The outer half of a steered wheel's joint: six balls drive it, and it drives the hub. Positions are from the joint's centre, plus toward the wheel.

- Hub: shoulder at 39 mm, nut face at 79 mm, 40/80 spline to ANSI B92.1 (flat root, side fit) with 39 teeth between, then M16 x 1.5 for a nut 17.5 mm high.
- Balls: 17 mm, on a 52.3 mm circle. The race's tracks are arcs centred at +2.85 mm.
- Cage: a 58.7 mm sphere, 29 mm wide, put in edgewise.
- Shaft: 22.4 mm, swinging 40 degrees any way.
- Boot: 81 mm bore, with a bead of 3 mm radius standing 0.8 mm, at +6.5 mm.
- 1,200 N m either way.
- Room: 115 mm across.
- 200,000 a year.

One piece has to be a hard track and a tough stem. 42CrMo4, forged hollow and induction hardened, gives both; the thread stays soft.

The tracks mirror the race's, with arcs centred at -2.85 mm, and are milled with a ball cutter that runs out into a domed relief in the floor. They leave at least 5.6 mm of wall under the 81 mm outside, and about 7 mm near the mouth.

A 58.8 mm ground sphere carries the cage. The mouth narrows to 56.7 mm, so the cage cannot slip straight out. A chamfer there meets the shaft at 46 degrees, 6 beyond the need.

The stem's spline is shaped, not hobbed: a hob over 18 mm across would strike the shoulder before the teeth were at full depth. A 9 mm relief there gives the shaper's cutter room. At 23.7 mm it is the stem's slimmest section under torque: 459 MPa at 1,200 N m. The thread runs to 100 mm and stands 3.5 mm out of the nut.

CAD program (FreeCAD, mm):

```python
"""Bell."""

import math
import FreeCAD as App
import Part
from FreeCAD import Vector

HUB_SPLINE = (40, 39)  # 40/80, goes into the wheel hub
FLANK, ADDENDUM, DEDENDUM = 30, 0.5, 0.675  # the standard's pressure angle, and its depths in modules
TOOTH_PLAY = 0.03  # comes off the width of a tooth
SHANK_D = 27
SEAT_GROOVE_R, SEAT_GROOVE_DEPTH = 3, 0.8  # takes a boot's bead
BALL_D, BALL_CIRCLE, BALLS, BALL_PLAY = 17, 52.3, 6, 0.02
ARCH_R, CONTACT, TRACK_OFFSET = 8.9, 40, 2.85  # a track is a pointed arch, which a ball touches so many degrees from its floor
BELL_SPHERE = 58.8
BELL_MOUTH, BELL_THROAT, THROAT_CHAMFER = -14.2, 56.7, 2.5
RELIEF_D, RELIEF_R, FLOOR_D, BELL_FLOOR = 38, 35.2, 18, 34.6  # the tracks run out into a domed relief in the floor
BELL_D, BELL_SEAT, BELL_BARREL, BELL_BACK, HUB_FACE_D = 81, 6.5, 22, 39, 50
STEM_RELIEF = 9  # room for the spline cutter to run out
STEM_SPLINE_END, STEM_END = 73, 100
THREAD_D = 16
THREAD_RELIEF = (13.7, 3)
TRACK_R = math.hypot(BALL_CIRCLE / 2, TRACK_OFFSET)
THREAD_RELIEF_Z = STEM_SPLINE_END + THREAD_RELIEF[1] / 2

ORIGIN, Y_AXIS, Z_AXIS = Vector(0, 0, 0), Vector(0, 1, 0), Vector(0, 0, 1)


def spline_d(spline, modules=0):
    """The diameter so many modules above the pitch circle."""
    pitch, teeth = spline
    return 25.4 / pitch * (teeth + 2 * modules)


def tip_d(spline):
    return spline_d(spline, ADDENDUM)


def root_d(spline):
    return spline_d(spline, -DEDENDUM)


def involute(degrees):
    return math.tan(math.radians(degrees)) - math.radians(degrees)


def half_tooth(spline, d, thinner=TOOTH_PLAY):
    """Half the angle, in radians, that a tooth spans at a diameter."""
    roll = math.degrees(math.acos(spline_d(spline) * math.cos(math.radians(FLANK)) / d))
    return math.pi / 2 / spline[1] - thinner / spline_d(spline) + involute(FLANK) - involute(roll)


def spline_gaps(spline, z0, z1):
    """What the shaper's cutter takes away between z0 and z1."""
    depths = (-DEDENDUM, ADDENDUM, 2.5 * ADDENDUM)
    flank = []
    for d in (spline_d(spline, k) for k in depths):
        angle = half_tooth(spline, d) - math.pi / spline[1]
        flank.append(Vector(d / 2 * math.cos(angle), d / 2 * math.sin(angle), z0))
    root, middle, top = flank
    root2, middle2, top2 = [Vector(p.x, -p.y, p.z) for p in flank]
    outside = Part.makePolygon([
        top,
        Vector(SHANK_D / 2 + 1, top.y, z0),
        Vector(SHANK_D / 2 + 1, top2.y, z0),
        top2,
    ])
    wire = Part.Wire(
        [Part.Arc(root, middle, top).toShape()]
        + outside.Edges
        + [Part.Arc(top2, middle2, root2).toShape(), Part.LineSegment(root2, root).toShape()]
    )
    gap = Part.Face(wire).extrude(Vector(0, 0, z1 - z0))
    return [gap.rotated(ORIGIN, Z_AXIS, 360 * k / spline[1]) for k in range(spline[1])]


def half_section(points):
    """A face to revolve about Z, from corners (radius, z) or (radius, z, corner radius)."""
    corners = [Vector(p[0], 0, p[1]) for p in points]
    edges = []
    last = corners[-1]
    for i, corner in enumerate(corners):
        if len(points[i]) == 3:
            radius = points[i][2]
            back = (corners[i - 1] - corner).normalize()
            ahead = (corners[i + 1] - corner).normalize()
            half_angle = back.getAngle(ahead) / 2
            reach = radius / math.tan(half_angle)
            start, end = corner + back * reach, corner + ahead * reach
            middle = corner + (back + ahead).normalize() * (radius / math.sin(half_angle) - radius)
            edges.append(Part.LineSegment(last, start).toShape())
            edges.append(Part.Arc(start, middle, end).toShape())
            last = end
        else:
            edges.append(Part.LineSegment(last, corner).toShape())
            last = corner
    return Part.Face(Part.Wire(edges))


def round_groove(size, z):
    """The half section of a groove (diameter, width) with a round floor."""
    diameter, width = size
    floor, r = diameter / 2, width / 2
    low, high = Vector(floor + r, 0, z - r), Vector(floor + r, 0, z + r)
    sides = Part.makePolygon([
        high,
        Vector(floor + 2 * width, 0, z + r),
        Vector(floor + 2 * width, 0, z - r),
        low,
    ])
    return Part.Face(Part.Wire([Part.Arc(low, Vector(floor, 0, z), high).toShape()] + sides.Edges))


def seat_groove(seat_d, z):
    return round_groove((seat_d - 2 * SEAT_GROOVE_DEPTH, 2 * SEAT_GROOVE_R), z)


def lens(radius, x, shift):
    """What two circles share that are struck from (x, shift) and (x, -shift)."""
    half_width = math.sqrt(radius**2 - shift**2)
    inner, outer = Vector(x - half_width, 0, 0), Vector(x + half_width, 0, 0)
    return Part.Face(Part.Wire([
        Part.Arc(inner, Vector(x, radius - shift, 0), outer).toShape(),
        Part.Arc(outer, Vector(x, shift - radius, 0), inner).toShape(),
    ]))


def arch_centres(side):
    """Where the two flanks of a track are struck from: (radius of their path, shift to either side). Side is +1 in the bell, -1 in the race."""
    shift = ARCH_R - BALL_D / 2 - BALL_PLAY
    contact = math.radians(CONTACT)
    return TRACK_R - side * shift * math.cos(contact), shift * math.sin(contact)


def ball_track(side, start, end):
    """A track on its offset arc, between two angles from its crest toward +z."""
    return (
        lens(ARCH_R, *arch_centres(side))
        .revolve(ORIGIN, Y_AXIS, end - start)
        .rotated(ORIGIN, Y_AXIS, -end)
        .translated(Vector(0, 0, -side * TRACK_OFFSET))
    )


def bell_outline():
    """From the stem's tip to the mouth."""
    tip, neck, thread = tip_d(HUB_SPLINE) / 2, root_d(HUB_SPLINE) / 2 - 0.1, THREAD_D / 2
    start = BELL_BACK + STEM_RELIEF
    return [(0, STEM_END), (thread - 1.2, STEM_END), (thread, STEM_END - 1.2), (thread, STEM_SPLINE_END), (tip - 2, STEM_SPLINE_END),
            (tip, STEM_SPLINE_END - 2), (tip, start + 1.5), (neck, start, 1), (neck, BELL_BACK, 2.5), (HUB_FACE_D / 2, BELL_BACK),
            (BELL_D / 2, BELL_BARREL, 12), (BELL_D / 2, BELL_MOUTH + 1), (BELL_D / 2 - 1, BELL_MOUTH), (0, BELL_MOUTH)]


def bell_throat():
    """The chamfer that the shaft meets at full angle, the throat, and the drilled recess in the floor."""
    throat, recess = BELL_THROAT / 2, FLOOR_D / 2
    return [(0, BELL_MOUTH), (throat + THROAT_CHAMFER, BELL_MOUTH), (throat, BELL_MOUTH + THROAT_CHAMFER), (throat, 0), (recess, 0),
            (recess, BELL_FLOOR - recess * math.tan(math.radians(20))), (0, BELL_FLOOR)]


bell = half_section(bell_outline()).revolve(ORIGIN, Z_AXIS, 360)
bell = bell.cut(Part.makeSphere(BELL_SPHERE / 2))
for section in (half_section(bell_throat()), seat_groove(BELL_D, BELL_SEAT), round_groove(THREAD_RELIEF, THREAD_RELIEF_Z)):
    bell = bell.cut(section.revolve(ORIGIN, Z_AXIS, 360))

relief = Part.makeSphere(RELIEF_R, Vector(0, 0, -TRACK_OFFSET)).common(Part.makeCylinder(RELIEF_D / 2, RELIEF_R))
bell = bell.cut(relief)

track = ball_track(1, -45, 62)
for k in range(BALLS):
    bell = bell.cut(track.rotated(ORIGIN, Z_AXIS, 360 * k / BALLS))

bell = bell.cut(spline_gaps(HUB_SPLINE, BELL_BACK + STEM_RELIEF, STEM_SPLINE_END))

result = bell.removeSplitter()
Part.show(result)
```
